High on the mast a draw-wire encoder hangs under a horizontal cross-tie of 40 mm steel plate. It is exposed to the rear and to the right, where straps and tools knock it. Shield it on those two sides; take 200 N at the shield's lower edge.

All sizes are from the tie's rear edge and its right edge. The encoder is 60 mm wide, 36 mm deep and hangs down 36 mm; its middle is 44 mm from the rear edge and 58 mm from the right one. Its wire leaves upward. A lift cylinder of 82 mm diameter stands 108 mm from the rear and 68 mm from the right. A hose clamp ends 113 mm from the right edge and must stay free for a spanner. One per truck, 200 trucks a year.

Two sides to cover means one strip with one fold. I use 3 mm S235 sheet, folded to an L with a 14 mm outer radius and welded to the tie's underside by its upper edge.

The rear leg is 101 mm long and ends about 10 mm before the hose clamp, so its screws stay in reach. The right leg is 137 mm long and runs on beside the lift cylinder, 22 mm from it. Both legs follow the tie's edges 1 to 2 mm inside, which leaves over 20 mm of air round the encoder. A dent doesn't reach it.

The sheet hangs down 105 mm, well past the encoder. A knock of 200 N at the lower edge then bends the rear leg with 21 N·m at the weld, 139 MPa even without help from the fold. The guard is open below and to the left, for the cable. It is painted.

The part in build123d (millimetres):

```python
"""Encoder guard.

Drawn in its place on the truck: x points right, y forward, z up. The tie's underside lies at z = 2510,
its rear edge at y = 1262 and its right edge at x = 303.
"""

from math import radians, sin, tan
from build123d import *

TIE_Z = 2510
TIE_Y = 1262
UP = (0, 0, 1)
RIGHT = (1, 0, 0)
AHEAD = (0, 1, 0)


def edges_through(points, closed=True):
    """Lines through points (u, v); a third number rounds that corner."""
    spans = []
    for k, point in enumerate(points):
        here = Vector(point[:2])
        if len(point) == 2:
            spans.append((here, None, here))
            continue
        back, on = ((Vector(points[i % len(points)][:2]) - here).normalized() for i in (k - 1, k + 1))
        half, r = radians(back.get_angle(on)) / 2, point[2]
        spans.append((here + back * (r / tan(half)), here + (back + on).normalized() * (r / sin(half) - r), here + on * (r / tan(half))))
    edges = []
    for k, (start, middle, end) in enumerate(spans):
        if middle is not None:
            edges.append(Edge.make_three_point_arc(start, middle, end))
        following = spans[(k + 1) % len(spans)][0]
        if (closed or k + 1 < len(spans)) and (following - end).length > 1e-5:
            edges.append(Edge.make_line(end, following))
    return edges


def outline(points):
    return Face(Wire(edges_through(points)))


def strip(path, t):
    """The section of a bent sheet: path is one face, the other lies t to its left."""
    other = []
    for k, point in enumerate(path):
        here = Vector(point[:2])
        ways = [(Vector(b[:2]) - Vector(a[:2])).normalized() for a, b in zip(path[max(k - 1, 0):], path[max(k - 1, 0) + 1:k + 2])]
        normals = [Vector(-w.Y, w.X) for w in ways]
        moved = here + (normals[0] + normals[-1]) * (t / (1 + normals[0].dot(normals[-1])))
        turn = 1 if ways[0].cross(ways[-1]).Z > 0 else -1
        other.append((moved.X, moved.Y, *[r - turn * t for r in point[2:]]))
    return [*path, *reversed(other)]


def plate(axis, start, end, points, mode=Mode.ADD):
    """Extrudes an outline along x (points are y, z), y (x, z) or z (x, y)."""
    plane, way = {"x": (Plane.YZ.offset(start), RIGHT), "y": (Plane.XZ.offset(-start), AHEAD), "z": (Plane.XY.offset(start), UP)}[axis]
    extrude(plane * (points if isinstance(points, Face) else outline(points)), end - start, dir=way, mode=mode)


with BuildPart() as part:
    plate("z", TIE_Z - 105, TIE_Z, strip([(200, TIE_Y + 1), (301, TIE_Y + 1, 14), (301, 1400)], 3))

result = part.part
```
